A benchtop blood analyzer has an upright sheet frame at its front and another at its rear. This part ties their tops together along one side.

Positions are from the front screw's centre.
- It fastens under two level flanges with one M4 screw each, driven from above and 369 mm apart. Nobody can hold a nut underneath.
- The flanges reach 8 mm inward of each screw. The frames' upright faces are 10 mm beyond the screws.
- The front frame also has a side flange. It ends 8 mm behind the screw, its outer face is 21.5 mm outboard, and its top is 12.5 mm below the flanges' underside.
- A cover's inner face is 24 mm outboard. Its upper edge curves inward with an inside radius of 15 mm, centred 9 mm outboard of the screw and 10.5 mm below the flanges' underside.
- With the 25 kg analyzer tipped on end, each side carries 125 N lengthwise.
- Salt water may drip on it.
- One part must serve both sides; 2,000 are needed a year.

The load is small, but the span is long. A flat strip 30 mm wide and 2 mm thick would buckle at about 280 N (π² × 193,000 × 20 / 369²), little more than twice the 125 N. Folding one edge down to a 21.5 mm leg raises the least stiffness from 20 to about 2,000 mm⁴.

It is laser-cut and bent from 2 mm stainless 304, which needs no coating against salt water. The fold's inside radius is 2 mm, so its outside is rounded to 4 mm and clears the cover's curved edge by 0.3 mm. Folded to a 1 mm inside radius, it would touch the cover. As drawn it still may: the screws have 0.25 mm of play in the flanges' 4.5 mm holes and the fold can lie 0.2 mm off, which together use up the gap. The fold, and the tongue's outer edge with it, must move 1 mm inboard; the gap is then 1.1 mm.

The leg stops 2 mm short of the flanges at both ends, so it clears the front frame's side flange. Only a flat tongue goes on under the flanges, 7 mm past each screw. The two 5.4 mm holes take pressed-in M4 nuts, so the screws go in from above with nothing to hold.

Both ends are alike. Turned end for end, the same piece fits the other side.

The part in build123d (millimetres):

```python
"""Top rail. The right one; the left one is the same piece turned end for end.

x runs to the right from the analyzer's middle, y to the rear and z up from the bench.
The front screw's centre is at x = 105, y = 12; the flanges' underside is at z = 396.5.
"""

from build123d import *

WIDTH, HEIGHT, DEPTH = 260, 402, 394
HALF = WIDTH / 2
EDGE_R = 16  # upper long edges
EAVE = HEIGHT - EDGE_R - 2  # seam between top cover and side panels
SKIN, THIN, PLATE = 1, 1.5, 2  # sheet thicknesses
RETURN = 12.5  # rear flange of the side panels
SOCKETS, SOCKETS_AT = (92, 22), (90, 68)  # data sockets in the left side
WALL = 3.5
TAB_THICK = 2.4
PROBE_X, SAMPLING_Y = 87, -56
LIGHT_Z = 59
BAR_BRACKET_Y = -14
FLOOR = 36
FRAME_HALF, FRAME_TOP, FLANGE = HALF - WALL, HEIGHT - WALL, 20
BACK = DEPTH - SKIN - PLATE  # inner face of the rear frame
PARTITION_X = 36
BOARD_X = -68  # outer face of the board plate
BRACE_Z = 195
POST_Y = 341
RAIL_LOW = 375
FAN_AT = (-28, 250)
EARTH_AT = (-99, 338)
BOND_AT = (-113, 290)
SENSOR_BOARD, SENSOR_HOLES, SENSOR_EYE, PCB = (30, 18), ((-10, -5), (-10, 5)), 8, 1.6
FLAG_REACH = 3
PARKED_Y = 106
TRAVERSE_OVERRUN = 3
TRAVERSE = PARKED_Y - SAMPLING_Y
TRAVERSE_FACE = PARTITION_X + PLATE
TRAVERSE_Z = (234, 300)
RAIL_Z = 286
WIDE_BLOCK = (51, 30, 12)
WIDE_PITCH = 30
BELT_Z = 255
DRIVE_Y = -45
TRAVERSE_SPAN = 225
BUFFER_D = 8
HOME_Z = 224
STATION_Z = 214
BLOCK_Y = 54
FLAG_Y = 27
CHAIN_FLOOR = 296
SYRINGE_PLATE = ((196, 341), (46, 262))
SHIELD_Y = (42, 135)
SHIELD_Z = (56, 180)
CLIP_X = 46
CLIPS_Y = (127, 93, 49)
CLIP_LANES = 4
CLIP_LANE = 3.2
CLIP_WALL = 1.2
TRAY_Z = 356
TRAY_Y = (196, 370)
PUMP_AT, PUMP_BASE, PUMP_PLATE, DAMPER = (96, 235), (44, 126), (38, 106), (10, 12, 6)
AIR_PUMP_FOOT = (44, 12, 3)
AIR_PUMP_AT = (-25, 335)
CHAMBERS_X, CHAMBERS_Y, CHAMBER, CHAMBER_Z = -28, (46, 100, 154), (44, 76), 140  # vacuum, waste and air
DRIP_WALL = 1.5
DRIP_AT = (-24, 102)
METER_X = 110.5
METER_Y = 329
METER_EYES = (222, 254)
SHELF_Z, SHELF_Y = 262, (198, 368)
BENCH = (72, 150, 8)
BENCH_AT = (-16, 283)
SUPPLY_AT = (240, 110)
SUPPLY_PLATE = (160, 122)
BOARDS = {"drive": (170, 120), "main": (150, 110), "analog": (120, 90), "valve": (170, 50), "light": (44, 30), "sensor": SENSOR_BOARD, "meter": (64, 24)}
CLINCH_D = {3: 4.2, 4: 5.4}  # holes for self-clinching nuts
WAYS = {"+X": (1, 0, 0), "-X": (-1, 0, 0), "+Y": (0, 1, 0), "-Y": (0, -1, 0), "+Z": (0, 0, 1), "-Z": (0, 0, -1)}


def about(middle, size):
    return middle - size / 2, middle + size / 2


def grid(first, second):
    return [(a, b) for a in first for b in second]


def seats(way, level, points):
    """Places whose z points along way, on the plane at level; each point gives the other two coordinates."""
    k = "XYZ".index(way[1])
    return [Plane((*p[:k], level, *p[k:]), x_dir=(0, 1, 0) if k == 0 else (1, 0, 0), z_dir=WAYS[way]).location for p in points]


def across(axis, level):
    """The sketch plane across an axis; it shows the other two coordinates."""
    return {"X": Plane.YZ.offset(level), "Y": Plane.XZ.offset(-level), "Z": Plane.XY.offset(level)}[axis]


def prism(sketch, axis, span, mode=Mode.ADD, taper=0):
    """Extrudes a sketch from span[0] to span[1] along an axis."""
    way = Vector(WAYS["+" + axis]) * (1 if span[1] > span[0] else -1)
    return extrude(across(axis, span[0]) * sketch, abs(span[1] - span[0]), dir=way, taper=taper, mode=mode)


def outline(points, radius=0):
    """A polygon with rounded corners; a third number in a point is that corner's own radius."""
    turn = sum(a[0] * b[1] - b[0] * a[1] for a, b in zip(points, [*points[1:], points[0]]))
    with BuildSketch(mode=Mode.PRIVATE) as sketch:
        Polygon(*[p[:2] for p in points][::1 if turn > 0 else -1], align=None)
        for p in points:
            if r := p[2] if len(p) > 2 else radius:
                fillet(sketch.vertices().sort_by_distance((*p[:2], 0))[0], r)
    return sketch.sketch


def block(x, y, z, mode=Mode.ADD):
    with Locations((min(x), min(y), min(z))):
        Box(abs(x[1] - x[0]), abs(y[1] - y[0]), abs(z[1] - z[0]), align=Align.MIN, mode=mode)


def beside(path, gaps):
    """The path moved to its left, each leg by its own gap."""
    legs = [(Vector(b) - Vector(a)).normalized() for a, b in zip(path, path[1:])]
    left = [Vector(-leg.Y, leg.X) for leg in legs]
    moves = [left[0] * gaps[0]]
    for m, n, g, h in zip(left, left[1:], gaps, gaps[1:]):
        moves.append(Vector(g * n.Y - h * m.Y, h * m.X - g * n.X) / m.cross(n).Z)
    moves.append(left[-1] * gaps[-1])
    return [(p[0] + move.X, p[1] + move.Y) for p, move in zip(path, moves)]


def bent(axis, path, span, t, radius=None):
    """Bent sheet along an axis. The path is one of its faces; the metal lies to the left of it, or to the right if t is negative."""
    radius = radius or abs(t)
    other = beside(path, [t] * (len(path) - 1))
    near, far = [path[0]], [other[0]]
    for a, b, c, q in zip(path, path[1:], path[2:], other[1:]):
        outside = (Vector(b) - Vector(a)).cross(Vector(c) - Vector(b)).Z * t > 0
        near.append((*b, radius + abs(t) * outside))
        far.append((*q, radius + abs(t) * (not outside)))
    prism(outline([*near, path[-1], other[-1], *far[::-1]]), axis, span)


def holes(places, d, depth=2 * PLATE):
    """Holes that reach depth to both sides of their places."""
    with Locations(*places):
        Hole(d / 2, depth)


LIGHT_BOARD_POINTS = [(-18, 9), (18, 9)]
LIGHT_BOARD_AT = seats("-Y", BAR_BRACKET_Y + THIN + 1.6, [(PROBE_X, LIGHT_Z - 4)])[0]
SHELL_SCREWS = [place for way, s in (("+X", 1), ("-X", -1)) for place in seats(way, s * (HALF - WALL + TAB_THICK - 0.1), grid([9.5], (72, 334)))]
FLANGE_X, EDGE_X = HALF - 7.5, HALF - RETURN - 4.8
ROWS_Z = (23, 199, EAVE - 8)
TOP_SCREWS = seats("+Y", DEPTH, grid((-EDGE_X, 0, EDGE_X), [EAVE + 6.5]))
RIGHT_SCREWS, LEFT_SCREWS = (seats("+Y", DEPTH, grid([s * FLANGE_X], ROWS_Z)) for s in (1, -1))
REAR_SCREWS = seats("+Y", DEPTH, [*grid((-EDGE_X, 0, EDGE_X), ROWS_Z[2:]), (EDGE_X, ROWS_Z[1]), (EDGE_X, 82), (-EDGE_X, 176), (-EDGE_X, 282), *grid((51, -62), ROWS_Z[:1])])
COVER_SCREWS = TOP_SCREWS + RIGHT_SCREWS + LEFT_SCREWS + REAR_SCREWS
PARTITION_SCREWS = seats("+Z", FLOOR + PLATE, grid([PARTITION_X - 12], (45, 140, 350)))
BOARD_PLATE_SCREWS = seats("+Z", FLOOR + PLATE, grid([BOARD_X - 10], (45, 150, 350)))
FRONT_FOOT_SCREWS = seats("-Z", FLOOR - PLATE, grid((-96, 0, 96), [12]))
FRONT_WALL_SCREWS = seats("-Y", 0, [*grid([PARTITION_X - 12], (60, 160)), *grid([BOARD_X + 12], (60, 215, 370))])
REAR_FOOT_SCREWS = seats("+Z", FLOOR + PLATE, grid((-45, 0), [BACK - 10]))
REAR_WET_SCREWS = seats("+X", PARTITION_X + PLATE, grid([BACK - 9], (112, 300, 345)))
REAR_DRY_SCREWS = seats("-X", BOARD_X, grid([BACK - 9], (112, 215, 345)))
RAIL_SCREWS = seats("+Z", FRAME_TOP, grid((-105, 105), (12, BACK - 10)))
POST_FOOT_SCREW = seats("-Z", FLOOR - PLATE, [(FRAME_HALF - 28, POST_Y + 14)])
BRACE_SCREWS = seats("+X", FRAME_HALF, grid((12, POST_Y + 6), [BRACE_Z - 7]))
FAN_POINTS = grid(about(0, 50), about(0, 50))
FAN_SEAT, EARTH_SEAT, BOND_SEAT = seats("+Z", FLOOR, [FAN_AT, EARTH_AT, BOND_AT])
AIR_PUMP_SEAT, DRIP_SEAT = seats("+Z", FLOOR, [AIR_PUMP_AT, DRIP_AT])
AIR_PUMP_POINTS = [(x, 0) for x in about(0, AIR_PUMP_FOOT[0] - 9)]
SOCKETS_SEAT, = seats("-X", THIN - FRAME_HALF, [SOCKETS_AT])
SOCKETS_POINTS = [(s * (SOCKETS[0] / 2 + 6), 0) for s in (-1, 1)]
SOCKET_BRACKET_SCREWS = seats("-Z", FLOOR - PLATE, grid([28 - FRAME_HALF], about(SOCKETS_AT[0], 80)))


def on(place, points, z=0):
    """Places on a piece that stands at place."""
    return [place * Pos(*point, z) for point in points]


def under(place, points, z=0):
    return [place * seat for seat in seats("-Z", z, points)]


def facing(origin, x_dir, z_dir):
    return Plane(origin, x_dir=WAYS[x_dir], z_dir=WAYS[z_dir]).location


WIDE_LENGTH = TRAVERSE + 2 * TRAVERSE_OVERRUN + WIDE_BLOCK[0]
WIDE_RAIL_AT = facing((TRAVERSE_FACE, PARKED_Y + BLOCK_Y - TRAVERSE / 2, RAIL_Z), "+Y", "+X")
WIDE_RAIL_POINTS = [(k * WIDE_PITCH, 0) for k in range(-3, 4)]
TRAVERSE_BUFFERS = on(WIDE_RAIL_AT, [(x, 0) for x in about(0, WIDE_LENGTH + BUFFER_D)])
TRAVERSE_DRIVE = facing((TRAVERSE_FACE, DRIVE_Y, BELT_Z), "+Y", "+X")
IDLER_PLATE_AT = TRAVERSE_DRIVE * Pos(TRAVERSE_SPAN, 0)
IDLER_SLOTS = [(-12, -15), (6, -15)]
TRAVERSE_SCREWS = seats("+X", TRAVERSE_FACE, [*grid((20, 92), [BELT_Z]), *grid((56, 114), [TRAVERSE_Z[0] + 7])])
TRAVERSE_SENSOR_AT = facing((PARTITION_X - PCB, SAMPLING_Y + FLAG_Y + FLAG_REACH - SENSOR_EYE, HOME_Z), "+Y", "+X")
STATION_SCREWS = seats("+X", PARTITION_X + SKIN, grid((40, 96, 170), [STATION_Z + 7.5]))
CHAIN_TRAY_SCREWS = seats("-X", BOARD_X, grid((40, 150), [CHAIN_FLOOR - 12]))
SYRINGE_SCREWS = seats("+X", TRAVERSE_FACE, grid((241.5, 284.5), (SYRINGE_PLATE[1][0] + 5.5, SYRINGE_PLATE[1][1] - 6)))
SHIELD_SCREWS = seats("+X", PARTITION_X + 2 * SKIN, grid((SHIELD_Y[0] - 5, SHIELD_Y[1] + 5), (70, 135)))
CLIPS, CLIP_EAR = seats("+Z", SHIELD_Z[1], grid([CLIP_X], CLIPS_Y)), (CLIP_LANES * CLIP_LANE / 2 + CLIP_WALL + 4, 0)
CLIP_SCREWS = [clip * Pos(*CLIP_EAR, CLIP_WALL) for clip in CLIPS]
TRAY_SCREWS = seats("+X", PARTITION_X + THIN, grid((TRAY_Y[0] + 14, TRAY_Y[1] - 28), [TRAY_Z + 22]))
PUMP_BASE_AT = Pos(*PUMP_AT, FLOOR)
PUMP_BASE_POINTS = grid(about(0, PUMP_BASE[0] - 10), about(0, PUMP_BASE[1] - 10))
DAMPER_POINTS = grid(about(0, PUMP_PLATE[0] - 12), about(0, PUMP_PLATE[1] - 12))
CHAMBERS = [Pos(CHAMBERS_X, y, CHAMBER_Z) * Rot(0, 0, 90) for y in CHAMBERS_Y]
CHAMBER_EARS = [(0, y) for y in about(0, CHAMBER[0] + 12)]
CHAMBER_BRACKET_SCREWS = seats("-X", BOARD_X, grid((35, 150), [CHAMBER_Z - 13]))
METER_BOARD_AT = facing((METER_X + PCB, METER_Y, sum(METER_EYES) / 2), "-Z", "-X")
METER_GATES, METER_BOARD_POINTS = ([(x, 0) for x in about(0, span)] for span in (METER_EYES[1] - METER_EYES[0], BOARDS["meter"][0] - 10))
SHELF_DRY_SCREWS = seats("-X", BOARD_X, grid((SHELF_Y[0] + 10, SHELF_Y[1] - 28), [SHELF_Z + 8]))
SHELF_WET_SCREWS = seats("+X", PARTITION_X, grid((SHELF_Y[0] + 10, SHELF_Y[1] - 28), [SHELF_Z + 8]))
BENCH_SEAT = Pos(*BENCH_AT, SHELF_Z + DRIP_WALL + DAMPER[1])
BENCH_POINTS = grid(about(0, BENCH[0] - 16), about(0, BENCH[1] - 20))
SUPPLY_SEAT, = seats("-X", BOARD_X - PLATE, [SUPPLY_AT])
SUPPLY_PLATE_POINTS = grid(about(0, SUPPLY_PLATE[0] - 30), about(0, SUPPLY_PLATE[1] - 12))
SUPPLY_PLATE_SCREWS = on(SUPPLY_SEAT, SUPPLY_PLATE_POINTS)


def behind(places, grip):
    """The far face of what lies under these places."""
    return [under(place, [(0, 0)], -grip)[0] for place in places]


CLINCHED = {  # the self-clinching nuts in each sheet, by thread
    "Base-1": {4: behind(PARTITION_SCREWS + BOARD_PLATE_SCREWS + REAR_FOOT_SCREWS, 2 * PLATE) + behind([s for s in COVER_SCREWS if s.position.Z < FLOOR], SKIN + PLATE),
               3: behind(on(FAN_SEAT, FAN_POINTS) + on(PUMP_BASE_AT, PUMP_BASE_POINTS) + on(AIR_PUMP_SEAT, AIR_PUMP_POINTS) + on(DRIP_SEAT, BENCH_POINTS), PLATE)},
    "Front frame-1": {4: behind(FRONT_FOOT_SCREWS, 2 * PLATE), 3: behind(SHELL_SCREWS, TAB_THICK - 0.1 + PLATE)},
    "Rear frame-1": {4: behind([s for s in COVER_SCREWS if s.position.Z > FLOOR], SKIN + PLATE) + behind(REAR_DRY_SCREWS, 2 * PLATE)},
    "Partition-1": {4: behind(FRONT_WALL_SCREWS[:2] + REAR_WET_SCREWS + TRAVERSE_SCREWS, 2 * PLATE),
                    3: behind(SYRINGE_SCREWS + SHIELD_SCREWS, 2 * PLATE) + behind(TRAY_SCREWS, THIN + PLATE) + behind(STATION_SCREWS, SKIN + PLATE)},
    "Board plate-1": {4: behind(FRONT_WALL_SCREWS[2:], 2 * PLATE), 3: behind(SUPPLY_PLATE_SCREWS, 2 * PLATE)},
    "Top rail-1": {4: behind(RAIL_SCREWS[2:], 2 * PLATE)},
    "Top rail-2": {4: behind(RAIL_SCREWS[:2], 2 * PLATE)},
    "Brace-1": {3: behind(BRACE_SCREWS, PLATE + THIN)},
    "Rear post-1": {4: behind(POST_FOOT_SCREW, 2 * PLATE)},
    "Traverse plate-1": {3: behind(on(WIDE_RAIL_AT, WIDE_RAIL_POINTS[::2]) + TRAVERSE_BUFFERS + on(IDLER_PLATE_AT, IDLER_SLOTS), PLATE) + on(TRAVERSE_SENSOR_AT, SENSOR_HOLES, PCB + PLATE)},
    "Idler plate-1": {3: behind([IDLER_PLATE_AT], 0)},
    "Chain tray-1": {3: behind(CHAIN_TRAY_SCREWS, PLATE + THIN)},
    "Chamber bracket-1": {3: behind(CHAMBER_BRACKET_SCREWS, PLATE + THIN) + [ear for chamber in CHAMBERS for ear in under(chamber, CHAMBER_EARS, -THIN)]},
    "Optics shelf-1": {4: behind(SHELF_DRY_SCREWS + SHELF_WET_SCREWS, 2 * PLATE), 3: under(BENCH_SEAT, BENCH_POINTS, -DAMPER[1] - DRIP_WALL - PLATE)},
    "Socket bracket-1": {3: behind(SOCKET_BRACKET_SCREWS, PLATE + THIN) + on(SOCKETS_SEAT, SOCKETS_POINTS, THIN)},
    "Pump base-1": {3: under(PUMP_BASE_AT, DAMPER_POINTS)},
    "Meter guard-1": {3: on(METER_BOARD_AT, METER_BOARD_POINTS, PCB + THIN)},
    "Shield-1": {3: behind(CLIP_SCREWS, CLIP_WALL + SKIN)},
    "Bar bracket-1": {3: on(LIGHT_BOARD_AT, LIGHT_BOARD_POINTS, PCB + THIN)},
}


def clinch_holes(sheet):
    for d, places in CLINCHED[sheet].items():
        holes(places, CLINCH_D[d], PLATE + 0.5)


top, inner = FRAME_TOP - PLATE, FRAME_HALF - 30
with BuildPart() as rail:
    bent("Y", [(inner, top), (FRAME_HALF, top), (FRAME_HALF, RAIL_LOW)], (FLANGE + 2, BACK - FLANGE), -PLATE)
    block((inner, FRAME_HALF - 2 * PLATE), (5, BACK - 3), (top - PLATE, top))
    clinch_holes("Top rail-1")

result = rail.part
```
